- Fixed axle for two small plastic gears, one on each side of a toy's gear case; 300,000 a year.
- Distances are from the case's mid-plane. The case can grip the pin over the middle 4.5 mm.
- A cover on each side steadies the ends. Its plate lies from 12.6 to 13.8 mm out, and nothing may stand beyond it.
- Each gear is 5.3 mm long. In the worst position it starts 2.4 mm out, with tooth forces of 5.7 N at 3.9 mm and 1.6 N at 6.7 mm, both the same way.
- The gear's small teeth are 3.1 mm across their roots, and at least 0.7 mm of plastic must remain round the bore. Bores and grip will be made to suit the pin.
- The fastest gear turns at about 1700 rpm, lightly greased.
- The pin must not turn or creep sideways.

The gear sets the upper limit: 3.1 mm less two walls of 0.7 mm leaves a bore of 1.7 mm. A 1.5 mm pin in a 1.65 mm bore keeps inside that with running play.

For strength I treat it as clamped at the case and free at the end, which is the hard case. The moment 2.25 mm out is 5.7 × 1.65 + 1.6 × 4.45 = 16.5 N mm. Divided by 0.33 mm³ that is 50 MPa, little for steel, and the cover's support lowers it further.

So plain low-carbon wire will do, cut and pointed on a heading machine and nickel plated. The length is 27.2 mm, which reaches 1 mm into each cover's plate. At 27.6 mm it would be flush with both covers but leave nothing for tolerance: cut 0.1 mm too long and pressed in 0.1 mm off centre, the pin would stand 0.15 mm beyond one of them. At 27.2 mm the same errors leave it 0.05 mm inside. Both ends have a 0.2 mm chamfer to find the holes. A short knurl in the middle bites into the case and stops the pin turning or creeping, while the gears run on smooth wire. Smooth all along, the pin would have nothing to bite with. The knurl is straight, covers the middle 4 mm and is rolled before plating, to about 1.65 mm across its crests and 1.35 mm across its furrows. Even 0.1 mm off centre it stays within the 4.5 mm that the case can grip, and in a 1.48 mm bore its crests bite 0.085 mm deep. The furrows cost little strength: clamped only where the knurl ends, 2 mm out, the pin would carry 5.7 × 1.9 + 1.6 × 4.7 = 18.4 N mm on 0.24 mm³, which is under 80 MPa.

CAD program (CadQuery, mm):

```python
"""Gear pin, along Z from one end; the case's mid-plane is at half its length, in the middle of the knurl."""

import math

import cadquery as cq

PIN_D, PIN_L = 1.5, 27.2
KNURL_D, KNURL_L, KNURL_RIDGES = (1.65, 1.35), 4, 16  # its diameters are across crests and furrows

d = PIN_D
length = PIN_L
point = 0.2
start = (length - KNURL_L) / 2
ridges = [
    (
        KNURL_D[k % 2] / 2 * math.cos(k * math.pi / KNURL_RIDGES),
        KNURL_D[k % 2] / 2 * math.sin(k * math.pi / KNURL_RIDGES),
    )
    for k in range(2 * KNURL_RIDGES)
]

pin = cq.Workplane("XY").circle(d / 2).extrude(length).edges("%CIRCLE").chamfer(point)

# The knurl takes the place of the smooth wire round a core
smooth = cq.Workplane("XY", origin=(0, 0, start)).circle(d).circle(d / 4).extrude(KNURL_L)
knurl = cq.Workplane("XY", origin=(0, 0, start)).polyline(ridges).close().extrude(KNURL_L)

result = pin.cut(smooth).union(knurl)
```
